Design the road wheel for a small toy car that runs on smooth floors. The axle is a plain 2 mm steel wire whose centre must sit 15 mm above the floor. From the end of the axle, a collar's face lies 8.4 mm inboard and must not be touched; outboard the wheel may reach 10 mm past the end. A child presses the wheel on by hand, with 70 N at most, and the axle's end should decide how far it goes. Each wheel carries 7.5 N when a child leans on the car, and must pass 3 N mm of drive without slipping on the wire. The yearly need is 200,000, at a low price.

The floor height fixes the diameter at 30 mm. Polypropylene is cheap, tough and light, and one moulding makes tread, spokes and hub together.

The bore is blind and 8 mm deep, so the axle bottoms in it and leaves 0.4 mm to the collar. Only the last 3 mm is tight, at 1.95 mm; before it a 2.02 mm guide keeps the wheel square. About 17 MPa on 18.8 mm² at a friction of 0.2 gives 64 N to press on, and the same grip holds some 64 N mm against the 3 needed.

The wheel is hollow behind a 1.5 mm face with six spokes, each backed by a 1.1 mm rib that is 5 mm high at the hub and runs out before the rim. The tread rows step down from the crown to both sides, so the mould can part at the crown without slides.

CAD program (build123d, mm):

```python
"""Wheel."""

from math import cos, radians, sin, tan
from build123d import *

DRAFT = 1  # degrees, moulded walls
ROOT_R = 0.4  # inside corners of mouldings
PRESS_BORE, GUIDE_BORE = 1.95, 2.02  # on a plain 2 mm shaft: a guide starts each piece square, then a short land grips
WHEEL_LAND = 3
LEAD_IN = 0.3
WHEEL_D, WHEEL_W, WHEEL_DISC = 30, 9.5, 1.5
RIM_BORE, FACE_D, FACE_STEP = 26.6, 24, 0.15
SIDE_RIB, SIDE_RIB_L, SIDE_RIB_W, SIDE_RIB_SLANT = 0.12, 2.4, 0.5, 25
TREAD_ROW, TREAD_STEP, TREAD_DEPTH, TREAD_BLOCKS = 1.4, 0.2, 0.16, 72
TREAD_DROPS = [3, 2, 1, 0, 0, 1]  # each row's steps below the crown, from the open side
WHEEL_PARTING = 4 * TREAD_ROW
SPOKES, SPOKE_W, WINDOW_IN, WINDOW_OUT, WINDOW_R = 6, 2.8, 5.2, 10.1, 0.6
STUD_CIRCLE, STUD_D, CAP_D, CAP_GROOVE, GATE_WELL, DIMPLE = 7.6, 1, 4.4, 0.5, 1.4, 0.4
HUB_D, RIB_T, RIB_H = 4.6, 1.1, 5


def polar(r, angle):
    return r * cos(radians(angle)), r * sin(radians(angle))


def tread_sketch(r, phase):
    """One row of tread blocks: arcs of radius r parted by V notches."""
    pitch = 360 / TREAD_BLOCKS
    with BuildSketch() as row:
        with BuildLine():
            for i in range(TREAD_BLOCKS):
                a = pitch * (i + phase)
                ThreePointArc(polar(r, a - 0.28 * pitch), polar(r, a), polar(r, a + 0.28 * pitch))
                Polyline(polar(r, a + 0.28 * pitch), polar(r - TREAD_DEPTH, a + pitch / 2), polar(r, a + 0.72 * pitch))
        make_face()
    return row.sketch


def window_sketch():
    with BuildSketch() as windows:
        Circle(WINDOW_OUT)
        RegularPolygon(WINDOW_IN, SPOKES, major_radius=False, mode=Mode.SUBTRACT)
        with PolarLocations(WINDOW_OUT, SPOKES):
            Rectangle(2 * WINDOW_OUT, SPOKE_W, mode=Mode.SUBTRACT)
        fillet(windows.vertices(), WINDOW_R)
    return windows.sketch


def bore_sketch(length, land, through=True):
    """Half section of a pressed bore. From z = 0, where the shaft enters: lead-in, guide, land."""
    r, guide, end = PRESS_BORE / 2, GUIDE_BORE / 2, length - LEAD_IN * through
    far = [(r + LEAD_IN, length)] if through else []
    with BuildSketch(Plane.XZ) as bore:
        Polygon((0, 0), (guide + LEAD_IN, 0), (guide, LEAD_IN), (guide, end - land - LEAD_IN), (r, end - land), (r, end), *far, (0, length), align=None)
    return bore.sketch


def side_wall_sketch(r, low, top):
    with BuildSketch(Plane.XZ) as wall:
        Rectangle(r, top - low, align=(Align.MIN, Align.MIN))
        fillet(wall.vertices().group_by(Axis.Y)[-1].sort_by(Axis.X)[-1], top - low - 0.05)
    return Pos(0, 0, low) * wall.sketch


def wheel_rib(top):
    lean = RIB_H * tan(radians(DRAFT))
    with BuildPart() as rib:
        with BuildSketch(Plane.YZ):
            Polygon((-RIB_T / 2, top), (-RIB_T / 2 + lean, top - RIB_H), (RIB_T / 2 - lean, top - RIB_H), (RIB_T / 2, top), align=None)
        extrude(amount=FACE_D / 2)
        with BuildSketch(Plane.XZ):
            Polygon((HUB_D / 4, top), (HUB_D / 4, top - RIB_H), (HUB_D / 2, top - RIB_H), (WINDOW_OUT + 1, top), align=None)
        extrude(amount=RIB_T, both=True, mode=Mode.INTERSECT)
    return rib.part


inside = WHEEL_W - WHEEL_DISC
shoulder_z = TREAD_ROW * len(TREAD_DROPS)
shoulder_r = WHEEL_D / 2 - 2 * TREAD_STEP
lean = inside * tan(radians(DRAFT))
with BuildPart() as wheel:
    # side wall with its slanted ribs, and the raised face
    with BuildSketch(Plane.XY.offset(shoulder_z)):
        with PolarLocations(shoulder_r - SIDE_RIB_L / 3, TREAD_BLOCKS):
            Rectangle(SIDE_RIB_L, SIDE_RIB_W, rotation=SIDE_RIB_SLANT)
    extrude(amount=WHEEL_W - shoulder_z)
    revolve(side_wall_sketch(shoulder_r, shoulder_z, WHEEL_W - FACE_STEP), axis=Axis.Z, mode=Mode.INTERSECT)
    revolve(side_wall_sketch(shoulder_r - SIDE_RIB, shoulder_z, WHEEL_W - FACE_STEP - SIDE_RIB), axis=Axis.Z)
    with BuildSketch(Plane.XY.offset(shoulder_z)):
        Circle(FACE_D / 2)
    extrude(amount=WHEEL_W - shoulder_z)
    # staggered tread; the rows step down from the parting line
    for i, drop in enumerate(TREAD_DROPS):
        row = tread_sketch(WHEEL_D / 2 - drop * TREAD_STEP, i % 2 / 2)
        if (i + 0.5) * TREAD_ROW < WHEEL_PARTING:
            extrude(Pos(0, 0, (i + 1) * TREAD_ROW) * Rot(180, 0, 0) * row, amount=TREAD_ROW, taper=DRAFT)
        else:
            extrude(Pos(0, 0, i * TREAD_ROW) * row, amount=TREAD_ROW, taper=DRAFT)
    # hollow between rim and hub, less the ribs behind the spokes
    with BuildPart(mode=Mode.SUBTRACT):
        with BuildSketch(Plane.XZ) as hollow:
            Polygon((HUB_D / 2, 0), (RIM_BORE / 2, 0), (RIM_BORE / 2 - lean, inside), (HUB_D / 2 + lean, inside), align=None)
            fillet(hollow.vertices().group_by(Axis.Y)[-1], ROOT_R)
        revolve(axis=Axis.Z)
        with PolarLocations(0, SPOKES):
            add(wheel_rib(inside), mode=Mode.SUBTRACT)
    extrude(Pos(0, 0, inside) * window_sketch(), amount=WHEEL_DISC, mode=Mode.SUBTRACT)
    with BuildSketch(Plane.XY.offset(WHEEL_W)):
        Circle(CAP_D / 2)
        Circle(CAP_D / 2 - CAP_GROOVE, mode=Mode.SUBTRACT)
        with PolarLocations(STUD_CIRCLE / 2, SPOKES, 180 / SPOKES):
            Circle(STUD_D / 2)
        Circle(GATE_WELL / 2)
    extrude(amount=-DIMPLE, mode=Mode.SUBTRACT)
    revolve(bore_sketch(inside, WHEEL_LAND, through=False), axis=Axis.Z, mode=Mode.SUBTRACT)

result = wheel.part
```
